- Two belts in a robot's wrist each join a motor shaft to a parallel shaft at 1:1; this pulley goes on all four shafts.
- Shaft: Ø8 with a flat 3.5 mm from its axis.
- Belt: HTD 5M, 9 mm wide, 390 mm long; the shafts are 155 mm apart.
- Peak torque 0.96 N m, reversing; up to 6,000 rpm.
- The belt must not wander off. The pulley can be fitted either way round.
- Room: the nearest wall stands 22 mm from a shaft's axis.
- Dry.
- 1,200 a year.

A 390 mm belt has 78 pitches. Less twice the 155 mm centre distance, 80 mm remain to wrap the two pulleys, which is 16 teeth each. The outside is then Ø24.3. Peak belt pull is 0.96 / 0.0127 = 76 N, easy for aluminium, which also keeps the inertia low at 6,000 rpm.

The blank is turned and its grooves are milled. The tooth tips are rounded to 0.5 mm to clear the roots of the belt's teeth. The toothed part is 10 mm wide for the 9 mm belt.

There is one Ø28 rim, 3 mm thick, on one side only. Fitted opposite ways round, the two pulleys of a pair hold the belt between their rims, and it can still be slipped on.

Two M3 set screws at 90° grip the shaft, one of them on the flat. Screws 5 mm long end at least 1 mm below the groove floors, clear of the belt.

The model, in FreeCAD:

```python
"""Wrist pulley."""

import math

import FreeCAD as App
import Part
from FreeCAD import Vector

Z_AXIS = Vector(0, 0, 1)


def polar(r, angle):
    return Vector(r * math.cos(math.radians(angle)), r * math.sin(math.radians(angle)), 0)


SHAFT = 8
BELT_PITCH = 5
BELT_LINE = 0.57
PULLEY_W, PULLEY_RIM, GROOVE_D, GROOVE_DEEP = 10, 3, 3.2, 2.1
TOOTH_TIP_R = 0.5  # clears the root of the belt's teeth, ISO 13050 H5M
WRIST_TEETH = 16
EDGE = 0.3


def turned(*outline):
    """The solid of an (r, z) outline turned about Z."""
    points = [Vector(r, 0, z) for r, z in outline]
    face = Part.Face(Part.makePolygon(points + points[:1]))
    return face.revolve(Vector(0, 0, 0), Z_AXIS, 360)


SET_SCREW_WAYS = [Vector(1, 0, 0), Vector(0, 1, 0)]  # each hub has one set screw on the shaft's flat and one square to it


def set_screw_holes(m, z, r):
    return [Part.makeCylinder(m / 2, r + 1, Vector(0, 0, z), way) for way in SET_SCREW_WAYS]


def pitch_r(teeth):
    return teeth * BELT_PITCH / math.tau


def arc(a, b, c):
    return Part.Arc(a, b, c).toShape()


def tooth_profile(r, groove_r, count):
    """The toothed outline at Z = 0, with a groove on +X and rounded tooth tips."""
    # the tip's centre lies TOOTH_TIP_R inside the crest and as far outside the groove
    tip_r = r - TOOTH_TIP_R
    reach = GROOVE_D / 2 + TOOTH_TIP_R
    angle = math.degrees(math.acos((tip_r**2 + groove_r**2 - reach**2) / (2 * tip_r * groove_r)))
    groove = Vector(groove_r, 0, 0)
    centre = polar(tip_r, angle)

    crest = polar(r, angle)
    flank = groove + (centre - groove) * (GROOVE_D / 2 / reach)
    middle = centre + (crest + flank - centre * 2).normalize() * TOOTH_TIP_R
    crest_2, flank_2, middle_2 = [Vector(p.x, -p.y, 0) for p in (crest, flank, middle)]

    step = 360 / count
    tooth = [
        arc(crest_2, middle_2, flank_2),
        arc(flank_2, Vector(groove_r - GROOVE_D / 2, 0, 0), flank),
        arc(flank, middle, crest),
        arc(crest, polar(r, step / 2), polar(r, step - angle)),
    ]
    edges = [e.rotated(Vector(0, 0, 0), Z_AXIS, k * step) for k in range(count) for e in tooth]
    return Part.Face(Part.Wire(edges))


# HTD 5M; the rim lies under Z = 0, the teeth above it.
r = pitch_r(WRIST_TEETH) - BELT_LINE
groove_r = r - GROOVE_DEEP + GROOVE_D / 2
rim_r = round(2 * r + 4) / 2
bore_r = SHAFT / 2

rim = turned(
    (0, -PULLEY_RIM),
    (rim_r - EDGE, -PULLEY_RIM),
    (rim_r, -PULLEY_RIM + EDGE),
    (rim_r, -EDGE),
    (rim_r - EDGE, 0),
    (0, 0),
)

# the 45 degree cone breaks the top edge of the teeth
teeth = tooth_profile(r, groove_r, WRIST_TEETH).extrude(Vector(0, 0, PULLEY_W))
top_r = r - EDGE
teeth = teeth.common(Part.makeCone(top_r + PULLEY_W + 1, top_r - 1, PULLEY_W + 2, Vector(0, 0, -1)))

# the bore flares past both ends to break its edges
bore = turned(
    (0, -PULLEY_RIM - 1),
    (bore_r + EDGE + 1, -PULLEY_RIM - 1),
    (bore_r, -PULLEY_RIM + EDGE),
    (bore_r, PULLEY_W - EDGE),
    (bore_r + EDGE + 1, PULLEY_W + 1),
    (0, PULLEY_W + 1),
)

pulley = rim.fuse(teeth).removeSplitter().cut(bore)
for hole in set_screw_holes(3, PULLEY_W / 2, r):
    pulley = pulley.cut(hole)

result = pulley.removeSplitter()
Part.show(result)
```
